Inside our plate-lifting module, four supports carry a lid above the base plate, and the lift's motor hangs from that lid. Use one design for all four.

Measured from the lift's axis, they stand at x = ±56, y = -40 and 111. The lid's underside is 193 mm above the base. M5 screws on each support's axis enter up to 13 mm from above and 11.4 mm from below. At the rear pair the sheet-metal case lies against the support at y = 118.5; its M3 screws come in there 25 and 130 mm above the base and reach 5 mm deep. The lift motor's side is at x = ±28, the case's inner side at x = ±86.5.

Lifting a stack pushes the lid down with up to 250 N, or 92 N on each front support. The lift travels 175 mm and has to stay upright to pass a close-fitting hatch. Yearly quantity: 600.

Load hardly matters here: 92 N on a 15 mm square bar is under 0.5 MPa, even at the threaded ends. The screws set the section. Fifteen millimetres leave 5 mm of metal beside an M5 thread and enough depth for M3 threads from the side.

Length matters more. If supports 112 mm apart differ by 0.1 mm, the lid tilts and the platform drifts 0.16 mm over its 175 mm of travel. So the bars are sawn from 6063-T6 and both ends are then milled square at 193 mm.

Each end has an M5 thread 15 mm deep, more than the longest screw needs. Two M3 threads, 8 mm deep, enter one side at 25 and 130 mm for the case. Only the rear pair uses them, but drilling them in all four keeps it to one part and one jig. The lower one starts 6 mm beyond the end of the M5 hole. The bars are anodised.

The part in CadQuery (millimetres):

```python
"""Pillar, about its own axis and not the lift's; z is up from the base plate, and +Y is the case's side."""

import cadquery as cq

PITCH = {3: 0.5, 4: 0.7, 5: 0.8, 6: 1, 8: 1, 10: 1.5}  # M8 is the fine thread, M8 x 1
PILLAR = 15
PILLAR_H = 193
CASE_SCREW_ZS = (25, 130)


def tap(wp, m, depth):
    """Blind thread; the core hole goes three pitches deeper."""
    return wp.cboreHole(m - PITCH[m], m, depth, depth + 3 * PITCH[m])


def bar(side, length, m, depth):
    """Square bar with a thread in each end."""
    stick = cq.Workplane("XY").box(side, side, length, centered=(True, True, False))
    for end in ("<Z", ">Z"):
        stick = tap(stick.faces(end).workplane(origin=(0, 0, 0)), m, depth)
    return stick


pillar = bar(PILLAR, PILLAR_H, 5, 15)
pillar = tap(
    pillar.faces(">Y")
    .workplane(origin=(0, 0, 0))
    .pushPoints([(0, z) for z in CASE_SCREW_ZS]),
    3,
    8,
)

result = pillar
```
